Everything on a 260 g racing line follower mounts on this plate; 200 are needed a year. Measured from the axle's middle (x left, y back), two motors lie on top along x, and their gearboxes stop against its edges at x ±45. M3 screws hold the motor clamps at x ±16.6 and ±40.6, y ±14.7, the board's standoffs at x ±25.5, y 25 and −20, and a sensor bracket at x 12.5 and 27, y −154.2. A line sensor hangs below on M2 screws at x ±34.9, y −165.5, and its 28 mm row of pins comes up round x −3.8, y −166.8. Castor plugs of 10.58 mm press in at x ±46, y −166.8. The wheels, 33 mm across, fill x 46 to 69.5 on each side. Pupils will lift the robot by its nose, and its centre of mass is 33 mm ahead of the axle.

Every mount lies in one plane, so a flat sheet does the job, and a laser cuts all the holes and edges in one setting without tooling. I take 3 mm acrylic, which cuts cleanly.

The plate is a deck 90 mm wide under the motors, a spine 41.4 mm wide and a nose 117 mm wide. Lifted by the nose, the spine's front end sees 2.55 N × 107 mm = 273 N·mm. Across its slots 35.8 mm of width remains, or 54 mm³, so the stress is 5 MPa.

The castor holes are cut small and reamed to 10.5 mm, because a press fit of 0.08 mm needs a closer hole than the laser leaves. About 3.4 mm of acrylic remains at their thinnest side. Corners of the outline and windows are rounded to 0.25 mm, since acrylic cracks from sharp ones.

The front of the nose has no window but the one for the line sensor's pins, because the robot is lifted there. More windows, with struts down to 1.3 mm wide, would save only 0.7 g. Held level by its front edge, the robot would then hang on two strips a side, 1.5 and 2.4 mm wide, so 7.8 mm of width, or 11.7 mm³, would take 2.55 N × 139 mm = 354 N·mm. That is 30 MPa, and a jerk and the sharp window corners can each about double it, past the 70 MPa or so at which acrylic breaks. Left solid, the nose has at least 7.3 mm a side, or 21.9 mm³ in all, and the stress is 16 MPa. Doubled twice, that is 65 MPa, so the nose stands a brisk lift, but with little to spare. A hard crash can still break it.

The model, in CadQuery:

```python
"""Chassis plate."""

import cadquery as cq

M2_CLEAR, M3_CLEAR = 2.3, 3.3
MOTOR_X = 45  # the gearbox's back stops against the deck's edge
PLATE_T = 3
DECK_X, DECK_FRONT, SPINE_X, NOSE_BACK, EAR_X, NOSE_X = MOTOR_X, -28.1, 20.7, -146.5, 59, 58.5
PLATE_CORNER_R = 0.25
TAIL_EDGE = [(0, 41.3), (2.3, 38.8), (1.4, 37.8), (4.3, 35), (17.1, 35), (38, 39.5), (39.3, 40.2)]
EAR_EDGE = [(53.9, 40.2), (EAR_X, 35.1), (EAR_X, 32), (54, 26.9), (53.1, 27.7), (52.7, 26.5), (51.6, 25.7), (52.1, 25.1), (48.8, 22), (47.2, 22)]
DECK_EDGE = [(DECK_X, 19.8), (DECK_X, -16.4), (43.4, -16.6), (DECK_X, -19.7), (DECK_X, -23.1), (40.1, DECK_FRONT), (39.3, -28.3)]
SPINE_EDGE = [(SPINE_X, -73.6), (SPINE_X, -122), (27.7, NOSE_BACK), (30.2, NOSE_BACK)]
WING_EDGE = [(37, -149.4), (38.8, -152.6), (50.6, -157.6), (53.4, -156.6), (55.4, -157.4), (56.5, -159.8), (NOSE_X, -161.2), (NOSE_X, -169.4), (56.1, -171.2), (54.3, -174.1), (41, -176.5), (35.3, -176.5)]
NOSE_EDGE = [(32.4, -174.7), (30, -170.7), (19.1, -177), (13.7, -178), (2, -178), (0, -180)]
EAR_WINDOW = [(44.2, 27.2), (48.8, 29.7), (49.9, 28.3), (50.8, 29.1), (52.1, 29), (51, 30.8), (55.8, 33.6), (51, 33.6), (49, 32.6), (49, 37.2), (46.6, 39), (46.6, 31.3), (44.2, 29.9)]
TAIL_WINDOWS = [[(17.3, 32.9), (31.2, 33.9), (28, 36), (17.3, 33.7)], [(33.1, 34.6), (38.4, 38.2), (29.8, 36.4)]]  # struts at least 1.3 wide; the windows taper, and are at most 2.4 across
CROSS_SLOTS = [[(4, 10.4), (7.7, 10.4), (14.9, 22.6), (13.4, 26.1)], [(4, 2), (13.4, -13.7), (14.9, -10.2), (7.7, 2)]]
STRUT_WINDOWS = [
    [(SPINE_X, DECK_FRONT), (SPINE_X, -29), (28.5, -47.8), (36.8, DECK_FRONT)],
    [(SPINE_X, -35), (SPINE_X, -66.8), (27.3, -50.6)],
    [(SPINE_X, -128), (SPINE_X, NOSE_BACK), (25.9, NOSE_BACK)],
]
SPINE_SLOT_W = 2.8
SPINE_SLOTS = [(7.2, -36, -48, 1), (9.8, -56.6, -71.3, 1), (12.4, -79.5, -116, 1), (9.7, -126.3, -140.4, -1)]  # inner side, back, front, slant
PLUG_WINDOW = [(15.6, -161.4), (19.9, -164.6), (24.5, -164.6), (15.8, -170.2)]  # solid in front of it and beside it, at least 7.3 wide, since the robot is lifted by its nose
SPARE_HOLES = [(16.5, 30.1), (16.5, 0.7), (22.8, -24.2), (23.2, 21)]
CLAMP_X, CLAMP_PITCH_X, CLAMP_PITCH_Y = 28.6, 24, 29.4
CASTOR_X, CASTOR_Y = 46, -166.8
CASTOR_HOLE = 10.5
STANDOFF_PITCH_X = 51
STANDOFF_PITCH_Y = 45
CARRIER_Y = 2.5
PITCH = 2.54
BAR_Y = -165.5
BAR_HOLES = 69.85
BRACKET_X, BRACKET_Y, BRACKET_PITCH = 19.75, -154.2, 14.5


def both_sides(points):
    """Places on the left side, and the same on the right."""
    return [(side * x, y) for side in (1, -1) for x, y in points]


def across(half):
    """A whole outline from its left half, which runs from back to front."""
    return half + [(-x, y) for x, y in reversed(half) if x]


def row(count, pitch):
    """Evenly spaced places about zero."""
    return [(k - (count - 1) / 2) * pitch for k in range(count)]


def grid(at, columns, rows, pitch_x=PITCH, pitch_y=PITCH):
    return [(at[0] + x, at[1] + y) for y in row(rows, pitch_y) for x in row(columns, pitch_x)]


CLAMP_HOLES = both_sides(grid((CLAMP_X, 0), 2, 2, CLAMP_PITCH_X, CLAMP_PITCH_Y))
STANDOFF_HOLES = grid((0, CARRIER_Y), 2, 2, STANDOFF_PITCH_X, STANDOFF_PITCH_Y)
BRACKET_HOLES = grid((BRACKET_X, BRACKET_Y), 2, 1, BRACKET_PITCH)
BAR_SCREWS = grid((0, BAR_Y), 2, 1, BAR_HOLES)
CASTORS = both_sides([(CASTOR_X, CASTOR_Y)])


def spine_slot(x, back, front, slant):
    inner, outer = (x, x + SPINE_SLOT_W)[::slant]
    return [(outer, back), (inner, back - SPINE_SLOT_W), (inner, front), (outer, front + SPINE_SLOT_W)]


windows = [EAR_WINDOW, *TAIL_WINDOWS, *CROSS_SLOTS, *STRUT_WINDOWS, *(spine_slot(*slot) for slot in SPINE_SLOTS)]

blank = cq.Workplane("XY").polyline(across(TAIL_EDGE + EAR_EDGE + DECK_EDGE + SPINE_EDGE + WING_EDGE + NOSE_EDGE)).close()
for window in windows:
    for side in (1, -1):
        blank = blank.polyline([(side * x, y) for x, y in window]).close()
blank = blank.polyline(across(PLUG_WINDOW)).close()

plate = (
    blank.extrude(PLATE_T)
    .edges("|Z")
    .fillet(PLATE_CORNER_R)  # acrylic cracks from sharp corners
    .faces(">Z")
    .workplane(origin=(0, 0, 0))
    .pushPoints(CLAMP_HOLES + STANDOFF_HOLES + both_sides(BRACKET_HOLES + SPARE_HOLES))
    .hole(M3_CLEAR)
    .pushPoints(BAR_SCREWS)
    .hole(M2_CLEAR)
    .pushPoints(CASTORS)
    .hole(CASTOR_HOLE)
)

result = plate
```
